When a robot's elbow overruns its downward travel, this piece on the elbow must meet a rubber buffer on the lower arm. It stands on a machined seat, over an M12 thread 28 mm deep. At contact the buffer's face is 16 mm from the thread's axis and pushes square to it, 108 mm from the elbow joint's axis. The buffer is 28 mm in diameter and 24 mm high, and its centre lies 24 mm out from the seat. The joint can drive into it with 477 N·m, and can reach it at 210° a second with a 4 kg load 0.77 m from the joint's axis. The screw's head should not stand out. 1,200 are needed each year.

The push is 477 / 0.108 = 4.4 kN, 24 mm out from the seat, so the stop is a short stiff post. I turn it from C45 bar and blacken it. A round post needs no clocking, and its 32 mm diameter puts its side at the required 16 mm.

It is 38 mm long, which covers the buffer's full width, from 10 to 38 mm out. The bore is 13 mm for an M12 × 50 screw, with a 20 mm counterbore 13 deep that sinks the 12 mm head by 1. That leaves 25 mm of the screw for the thread.

The joint holds by clamping. At about 40 kN of preload, friction at 0.15 gives 6 kN against the 4.4 kN push, so under a steady push the screw is not loaded in shear.

A hit at full speed is harder. The 4 kg load then moves at 2.8 m/s and brings 16 J. If the buffer gives 12 mm and its force rises evenly, the peak is 2 × (16 / 0.012 + 4,400) = 11.5 kN, and the arm's own mass adds to that. The clamping does not hold this: the post slips by up to the 0.5 mm of play round the screw, which then takes shear. Over its 84 mm² the 11.5 kN makes 137 MPa, beside 476 MPa from the preload, or 532 MPa together. Class 8.8 yields at 640 MPa, which leaves little for the arm's own mass. The screw must therefore be of class 12.9, which yields at about 1,100 MPa, and be renewed after such a hit.

The model, in CadQuery:

```python
"""J3 stop."""

import cadquery as cq

LEAD_IN = 0.5
J3_STOP = ((32, 0, 38),), ((13, 0, 25), (20, 25, 38))  # outside, inside: rows of (diameter, from, to)

outside, inside = J3_STOP
(diameter, bottom, top), = outside
(bore, _, step), (counterbore, _, _) = inside

piece = (
    cq.Workplane("XY", origin=(0, 0, bottom))
    .circle(diameter / 2)
    .extrude(top - bottom)
    .faces(">Z")
    .workplane()
    .cboreHole(bore, counterbore, top - step)
)

# a lead-in on each edge that stands out
result = (
    piece.edges("%CIRCLE")
    .filter(lambda e: abs(e.Center().z - step) > 0.01 or e.radius() < counterbore / 2 - 0.01)
    .chamfer(LEAD_IN)
)
```
